- Pivot on which a fuse holder of about 1.1 kg swings open. A stick must be able to lift the holder out while it hangs, and in no other position.
- Datum: pin axis and the hinge's mid-plane.
- Hinge: two cheeks, 24 to 32 mm either side of the middle, with slots 10.4 mm wide that run parallel to the closed fuse tube and open upward. From 24 to 27.5 mm a keeper on the slot's outer side narrows the mouth to 8.4 mm.
- The holder hangs 155 degrees from closed.
- Trunnion of the holder: 47.6 mm wide, bored 10.1 mm. It turns together with the pin through a 4 mm spring pin, 17.4 mm from the middle, which lies parallel to the tube.
- A latch lever bored 10.3 mm turns freely on the middle of the pin.
- Load: 78 N along the tube and 80 N outward, shared by both ends.
- Dust, rain and ice; 3,000 a year.

The pin is also the lock. It is 10 mm in diameter, too thick for the 8.4 mm mouth, but a notch 2.5 mm deep near each end reduces it to 7.5 mm. When the notches face the keepers, the pin passes with 0.9 mm to spare. Turned about 13 degrees away, the notch's edge brings the width back to 5 + 5 × cos 47° = 8.4 mm, and the holder is captive.

The notches must therefore keep their angle to the holder. The 4 mm cross hole lies 65 degrees from the direction they face, which turns them to the keepers at 155 degrees of swing. The hole runs right through, so the pin also fits half a turn wrong, and the holder then cannot enter its slots: before the spring pin is driven, the notches must face away from the fuse tube. Each notch is 5 mm wide and centred 25.75 mm from the middle, so it clears the 3.5 mm keeper by 0.75 mm at both sides.

At 64 mm long, the pin ends flush with the cheeks and bears on the full slot outside the notches.

Closed, each end carries √(78² + 80²) / 2 = 56 N, so corrosion decides the material: hard-drawn stainless bar, turned to length with 0.5 mm chamfers, then milled and drilled.

The model, in build123d:

```python
"""Journal pin."""

from build123d import *

PIN_D = 4
EDGE = 1
HINGE_W = 64
CHEEK_T = 8
THROAT = HINGE_W / 2 - CHEEK_T  # inner face of a cheek
LIP_W = 3.5
JOURNAL_D = 10
CAM_R = 9
FORK_W = 22
TRUNNION_W = 2 * THROAT - 0.4  # 0.2 of play at each cheek
GATE_W, GATE_DEPTH = 5, 2.5  # notches in the journal, which pass the keepers only while the holder hangs
HANG = 155
CROSS_PIN = Pos(CAM_R, (FORK_W + TRUNNION_W) / 4, 0) * Rot(0, 90, 0)
JOURNAL_TURN = Rot(0, -HANG, 0)  # the journal pin in the trunnion: its notches face the keepers as the holder hangs
GATE_Y = THROAT + LIP_W / 2

with BuildPart() as pin:
    Cylinder(JOURNAL_D / 2, HINGE_W, rotation=(90, 0, 0))
    chamfer(pin.edges().filter_by(GeomType.CIRCLE), EDGE / 2)
    with Locations((0, 0, JOURNAL_D / 2)), GridLocations(0, 2 * GATE_Y, 1, 2):
        Box(JOURNAL_D, GATE_W, 2 * GATE_DEPTH, mode=Mode.SUBTRACT)
    with Locations(JOURNAL_TURN.inverse() * CROSS_PIN):
        Hole(PIN_D / 2)

result = pin.part
```
